A cart's gear reducer hangs on the axle that it drives, and this part keeps it from turning round. It bolts to a flat pad on the reducer, 130 mm square, with four tapped M12 holes on a 90 mm square. At 162.5 mm from the pad's centre, on the line leading away from the axle, a rubber bush of 45 mm outside diameter, with a 24 mm long outer body, is pressed into it. A pin through the bush is held between two frame plates that stand 34 mm apart. Starting and braking load the pin with 4.9 kN either way, square to that line. One per cart makes 40 a year.

The force lies in the plane of the pad, so a flat plate takes it edge on, and S235 is plenty. At the nearer bolt row the lever is 117.5 mm, which gives 576 Nm. Across 130 mm of plate less two bolt holes, that is about 15 MPa.

Thickness therefore comes from the bush: 20 mm grips most of its 24 mm body, and still leaves 7 mm to each frame plate.

The outline is a 130 mm square over the pad, tapering along tangents to an 80 mm round eye. The eye keeps 17.5 mm of steel round the bush. The four bolt holes are 13.5 mm, to allow for the pad's position.

I laser cut the outline, drill the bolt holes and bore the eye to size, since a cut edge is too rough for a press fit. A 1 mm chamfer on one side leads the bush in.

CAD program (CadQuery, mm):

```python
"""Torque arm. Origin: the pad's centre, halfway through the plate; x leads away from the axle to the bush, and z toward the reducer.

MOTOR_S and ARM_S are the distances of the pad's centre and of the bush from the axle.
"""

import math
import cadquery as cq

LEAD_IN = 1
STAGES = [(3.5, 62, 16), (2.5, 75, 17), (2, 79, 17)]  # from the axle: module, wheel, pinion
MOTOR_S = sum(m * (a + b) / 2 for m, a, b in STAGES)
ARM_T, ARM_S, ARM_PAD, ARM_PITCH, ARM_EYE = 20, 510, 130, 90, 80
BUSH_D = 45
CLEAR = {3: 3.2, 4: 4.5, 5: 5.5, 6: 6.6, 8: 9, 10: 11, 12: 13.5, 16: 17.5, 20: 22}


def square_of(pitch):
    return [(s * pitch / 2, e * pitch / 2) for s in (-1, 1) for e in (-1, 1)]


eye = (ARM_S - MOTOR_S, 0)
lean = math.asin((ARM_EYE - ARM_PAD + ARM_PITCH) / 2 / math.hypot(eye[0] - ARM_PITCH / 2, ARM_PITCH / 2))
slope = math.atan2(ARM_PITCH / 2, eye[0] - ARM_PITCH / 2) - lean
pad = (ARM_PAD - ARM_PITCH) / 2
root = (ARM_PITCH / 2 + pad * math.sin(slope), ARM_PITCH / 2 + pad * math.cos(slope))
tip = (eye[0] + ARM_EYE / 2 * math.sin(slope), ARM_EYE / 2 * math.cos(slope))

arm = (
    cq.Workplane("XY")
    .workplane(offset=-ARM_T / 2)
    .moveTo(-ARM_PITCH / 2, -ARM_PAD / 2)
    .lineTo(ARM_PITCH / 2, -ARM_PAD / 2)
    .tangentArcPoint((root[0], -root[1]), relative=False)
    .lineTo(tip[0], -tip[1])
    .threePointArc((eye[0] + ARM_EYE / 2, 0), tip)
    .lineTo(*root)
    .tangentArcPoint((ARM_PITCH / 2, ARM_PAD / 2), relative=False)
    .lineTo(-ARM_PITCH / 2, ARM_PAD / 2)
    .tangentArcPoint((-ARM_PAD / 2, ARM_PITCH / 2), relative=False)
    .lineTo(-ARM_PAD / 2, -ARM_PITCH / 2)
    .tangentArcPoint((-ARM_PITCH / 2, -ARM_PAD / 2), relative=False)
    .close()
    .pushPoints([eye])
    .circle(BUSH_D / 2)
    .pushPoints(square_of(ARM_PITCH))
    .circle(CLEAR[12] / 2)
    .extrude(ARM_T)
)
arm = (
    arm.faces("<Z")
    .edges(cq.selectors.NearestToPointSelector((eye[0], eye[1], -ARM_T / 2)))
    .chamfer(LEAD_IN)
)

result = arm
```
